The clamp jaw of a drill sharpening jig has to rise by itself when its screw is backed off. This spring lifts it. Datum: the jaw's hinge axis.

- A spigot on the axis, 5.4 mm in diameter and 2.4 mm long, is free for the spring. The jaw's arm closes its open end with 0.4 mm to spare.
- The moving end bears under the edge of the jaw's hood. With the jaw shut, that edge is 17.5 mm to the side and its underside 3.2 mm below the axis. Along the axis, the hood starts 1.5 mm in from the spigot's open end, and its corner is rounded by 1 mm.
- The fixed end stands on the top of a wall, 9.7 mm below the axis and about 8 mm to the same side.
- The jaw opens 50°. Its weight needs about 5 N mm, still present when fully open.
- Fitted by hand; 20,000 a year.

With only 2.4 mm of spigot, a torsion coil of thin wire fits best. I use 0.6 mm spring steel wire, with a mean coil diameter of 6.4 mm when the jaw is shut, which leaves 0.2 mm round the spigot. About two and a half turns at 0.62 mm pitch take up 2.1 mm.

One leg, 21 mm long with a 13° kink near the coil, passes under the hood's edge. The other is 12 mm long and stands on the wall.

Legs included, the rate is about 22 N mm per radian, so the spring loses 19 N mm as the jaw opens 50°. It must hold at least 24 N mm with the jaw shut, about 1,130 MPa in the wire, which spring wire stands. The shape drawn is the one it takes when fitted with the jaw shut; closing the jaw winds the coil up, so the spring is made with its legs at least 63° further apart than drawn, and the preload is to be tested. Winding up also narrows the coil: it takes about 52° of the 63°, the legs the rest, and has 885° of turn when shut. It is therefore made with a mean diameter of at least 6.4 × 885/833 = 6.8 mm; made at 6.4 mm, it would all but grip the spigot.

CAD program (CadQuery, mm):

```python
"""Jaw spring, with the hinge axis along Z. As fitted, Y runs toward the hood and dips 22°, and X points up, 22° off the vertical."""

from math import asin, atan2, cos, degrees, hypot, radians, sin
import cadquery as cq

VEE_Z = 27.7
FAR_TOP = 40
HINGE_Y = 22
HINGE_Z = VEE_Z + HINGE_Y
JAW_T = 1.2
HOOD_Z = 47.7
HOOD_END = 4.5
WIRE, COIL_R, COIL_PITCH, FIXED_LEG = 0.6, 3.2, 0.62, 12
JAW_LEG, KINK_AT, KINK, KINK_R = 21, 4.5, 13, 2
HOOD_EDGE = (HINGE_Y - HOOD_END, HINGE_Z - HOOD_Z + JAW_T)
JAW_LEG_DIP = degrees(atan2(HOOD_EDGE[1], HOOD_EDGE[0]) + asin((COIL_R + WIRE / 2) / hypot(*HOOD_EDGE)))
FIXED_LEG_DIP = degrees(asin((HINGE_Z - FAR_TOP) / hypot(FIXED_LEG, COIL_R)) - atan2(COIL_R, FIXED_LEG))
COIL_TURN = 900 + JAW_LEG_DIP - FIXED_LEG_DIP


def polar(r, angle):
    return r * cos(radians(angle)), r * sin(radians(angle))


coil = cq.Wire.makeHelix(COIL_PITCH, COIL_PITCH * COIL_TURN / 360, COIL_R, lefthand=True).Edges()[0]
start, end = coil.startPoint(), coil.endPoint()
kink = start - coil.tangentAt(0) * KINK_AT
tip = kink + cq.Vector(0, *polar(JAW_LEG - KINK_AT, KINK))
leg = cq.Vector(*polar(FIXED_LEG, -90 - COIL_TURN), 0)

jaw_leg = cq.Wire.makePolygon([tip, kink, start]).fillet(KINK_R)
fixed_leg = cq.Edge.makeSpline([end, end + leg], tangents=[coil.tangentAt(1), leg])
path = cq.Wire.combine([jaw_leg, coil, fixed_leg], 1e-6)[0]

result = (
    cq.Workplane(cq.Plane(origin=tip, xDir=(1, 0, 0), normal=kink - tip))
    .circle(WIRE / 2)
    .sweep(path, transition="transformed")
)
```
